In a hollow servo joint, a long tube turns with the output. Your piece ties the tube's front end to the output flange. The tube's far end runs in a bearing some 110 mm further back, so when a heavy load tilts the flange, the tube must be able to stay with that bearing.

Millimetres, z from the module's rear face:

- Flange: recess 80 across, z 118 to 121, with M3 threads above it on a 70 circle, at 45° + n90°. Below the recess, round the seal, the gear reaches up to z 117.
- Tube: 30 across from z 108 up, with a 32 shoulder below that.
- Shaft seal 35 x 47 x 7, z 109 to 116: its lip runs on your piece at 3,800 rpm, in warm grease.

No grease or water may pass between flange and carrier. Torque is only seal friction. We build 600 a year.

Two demands pull apart: a hard, true track for the lip, and a soft link to the flange. Stainless 420 serves both, as it can be hardened just where the seal runs. The piece is turned, hardened there, and ground on track, pilot and bore in one holding. At 35 mm and 3,800 rpm the lip slides at 7 m/s.

The hub is 35 outside and reaches from z 108 to 118, a little past the seal at both ends. The tube is pressed into its 30 bore and stops on its shoulder. From the hub to 62 across, the plate is thinned to a web of 1.5, which bends when the flange tilts. Outside that it is 3 thick and fills the recess.

The screws come from below with countersunk heads, since the gear lies close under the plate. A rebate at the upper edge, outside the screws, holds an O-ring, and each screw has one under its head.

The model, in CadQuery:

```python
"""Tube carrier."""

import math
import cadquery as cq


def polar(radius, angle):
    return radius * math.cos(math.radians(angle)), radius * math.sin(math.radians(angle))


def bolt_circle(diameter, count, first=0):
    return [polar(diameter / 2, first + 360 * k / count) for k in range(count)]


SNUG = 0.01  # off a pilot that slides into its bore: held to js6, it lies as h6
EDGE = 0.3
SEAL_LEAD = 0.8
M3_CLEAR = 3.4
M3_CONE = 6.72
GROOVE_DEPTH = 1.15
CARRIER_SCREWS = bolt_circle(70, 4, 45)
SPLINE_TOP = 118
TUBE_D = 30
CARRIER_D, CARRIER_HUB_D, CARRIER_Z, CARRIER_TOP, CARRIER_RING_D = 80, 35, 108, 121, 76
DIAPHRAGM_D, DIAPHRAGM_TOP = 62, 119.5  # the carrier's thin web lets the tube follow its tail bearing when a load tilts the flange
CARRIER_OUTSIDE = [
    (CARRIER_HUB_D, CARRIER_Z, SEAL_LEAD), (CARRIER_HUB_D, SPLINE_TOP),  # track of the inner seal
    (CARRIER_D - SNUG, SPLINE_TOP, EDGE), (CARRIER_D - SNUG, CARRIER_TOP - GROOVE_DEPTH, EDGE),
    (CARRIER_RING_D, CARRIER_TOP - GROOVE_DEPTH), (CARRIER_RING_D, CARRIER_TOP, 0.2)]  # rebate for the O-ring, outside the screws
CARRIER_INSIDE = [(TUBE_D, CARRIER_Z, EDGE), (TUBE_D, DIAPHRAGM_TOP, EDGE), (DIAPHRAGM_D, DIAPHRAGM_TOP, 0.5), (DIAPHRAGM_D, CARRIER_TOP, EDGE)]


def half_section(outside, inside):
    """Both outlines as points (radius, height), with their chamfers cut; the inner one runs back to the rear."""
    corners = outside + inside[::-1]
    points = [cq.Vector(c[0] / 2, c[1]) for c in corners]
    outline = []
    for k, (corner, point) in enumerate(zip(corners, points)):
        neighbours = (points[k - 1], points[(k + 1) % len(points)])
        cut = [point + (n - point).normalized() * corner[2] for n in neighbours] if len(corner) > 2 else [point]
        outline.extend((p.x, p.y) for p in cut)
    return outline


def turned(outside, inside):
    """The half section, revolved about z."""
    return cq.Workplane("XZ").polyline(half_section(outside, inside)).close().revolve(360, (0, 0), (0, 1))


def from_rear(z):
    """Workplane whose holes and screws point to the front."""
    return cq.Workplane(cq.Plane(origin=(0, 0, z), xDir=(1, 0, 0), normal=(0, 0, -1)))


carrier = (
    turned(CARRIER_OUTSIDE, CARRIER_INSIDE)
    .copyWorkplane(from_rear(SPLINE_TOP))
    .pushPoints(CARRIER_SCREWS)
    .cskHole(M3_CLEAR, M3_CONE, 90)
)

result = carrier
```
